Six M5 studs go through the top yoke of a transformer core and pull two steel clamps together. A stud that touches sheets and both clamps could close a loop round part of the flux, where one full turn gives 2.55 V. Each therefore needs an insulator along its length.

Measure from the rear clamp's inner face, at 0. The stud is screwed into a nut in that clamp, in a 6.4 mm hole, and may touch it. Going forward, it passes through 8.5 mm holes in the liners, tie plates, yoke and front clamp. The front clamp's web lies between 114 and 117 mm. An insulating washer with a 5.3 mm bore sits on its outer face, under the steel washer and nut.

The stack settles in service, and the nut must still press it: allow 2 mm. The part goes through a varnish oven at up to 170 °C. Quantity: 3,600 a year.

The stud may touch the rear clamp, so insulating it from the sheets and the front clamp is enough to break the loop. A plain tube does that. Filament-wound glass fibre bears the oven and is sold as tube, so the only work is sawing it to length.

The outside is 7.5 mm, 0.5 mm clear all round in the 8.5 mm holes, because stacked sheets never line up exactly. The wall is 1.2 mm, which leaves a bore of 5.1 mm for the M5 stud. The tube is wider than the rear clamp's 6.4 mm hole, so it stops against that clamp's face.

From there to the insulating washer is 117 mm. The tube is 115 mm long: if it filled the whole distance, the nut would press on the tube as soon as the stack settled. Its front end still reaches 1 mm into the front clamp's hole and so keeps the stud off the edge.

The model, in FreeCAD:

```python
"""Top tube."""

import FreeCAD as App
import Part
from FreeCAD import Vector

STACK = 110
CLAMP_T, LINER_T = 3, 1
TIE_T = 1
TIE_Y = STACK / 2 + TIE_T
WEB_Y = TIE_Y + LINER_T
INSIDE_Y = WEB_Y + CLAMP_T
SQUEEZE = 2  # tubes are this much short, so that the nuts still press a stack that has settled
YOKE_TUBE_D = 7.5
YOKE_TUBE_WALL = 1.2
d = YOKE_TUBE_D
wall = YOKE_TUBE_WALL
length = WEB_Y + INSIDE_Y - SQUEEZE

tube = Part.makeCylinder(d / 2, length)
bore = Part.makeCylinder(d / 2 - wall, length + 2, Vector(0, 0, -1))

result = tube.cut(bore)
Part.show(result)
```
